A mower's front bumper is a round tube with a folded deflector plate behind it. Two of these pieces carry a push on the tube back to the plate. Heights and distances are from the tube's axis.

- Tube: steel, 40 mm outside, running across the machine.
- Plate: 3 mm steel, upright, its front face 92 mm behind the axis. It is backed by a solid steel strip from 34 mm below the axis to 6 mm above it.
- The pieces stand 250 mm to each side of the middle.
- A 1,500 N push straight back may land on the tube's outer end, 713 mm from the middle. It presses the near piece with 2.9 kN and pulls the far one with 1.4 kN.
- Grass must not collect on it, and it gets wet.
- 600 a year are needed.

This is a strut, so the straightest form is a flat plate standing on edge between tube and deflector. I cut it from 6 mm S235, which welds to both, and no bending is needed.

It is 32 mm high. Of that, 22 mm lies in front of the backing strip, so 2.9 kN on 22 x 6 mm makes 22 MPa. The plate behind is squeezed rather than bent.

The front end is cut to the tube's 20 mm radius. It cradles the tube, sets the distance while welding, and gives a long seam above and below the axis. Since 32 mm is less than the tube's 40, the stay hides behind it. On edge it offers only a 6 mm ledge to grass.

CAD program (CadQuery, mm):

```python
"""Bumper stay."""

import cadquery as cq

TUBE = 40
FRONT_X = 525
BUMPER_D = 40
BUMPER_X = 650
STRIP_T = 10
DEFLECTOR_T = 3
DEFLECTOR_BACK = BUMPER_X - FRONT_X - TUBE / 2 - STRIP_T
STAY_T = 6
STAY_H = 32


def make_bumper_stay():
    bumper = cq.Workplane("XY").circle(BUMPER_D / 2).extrude(STAY_T, both=True)
    return (
        cq.Workplane("XY", origin=(DEFLECTOR_T - DEFLECTOR_BACK, 0, 0))
        .box(
            DEFLECTOR_BACK - DEFLECTOR_T - BUMPER_D / 4,
            STAY_H,
            STAY_T,
            centered=(False, True, True),
        )
        .cut(bumper)
    )


result = make_bumper_stay()
```
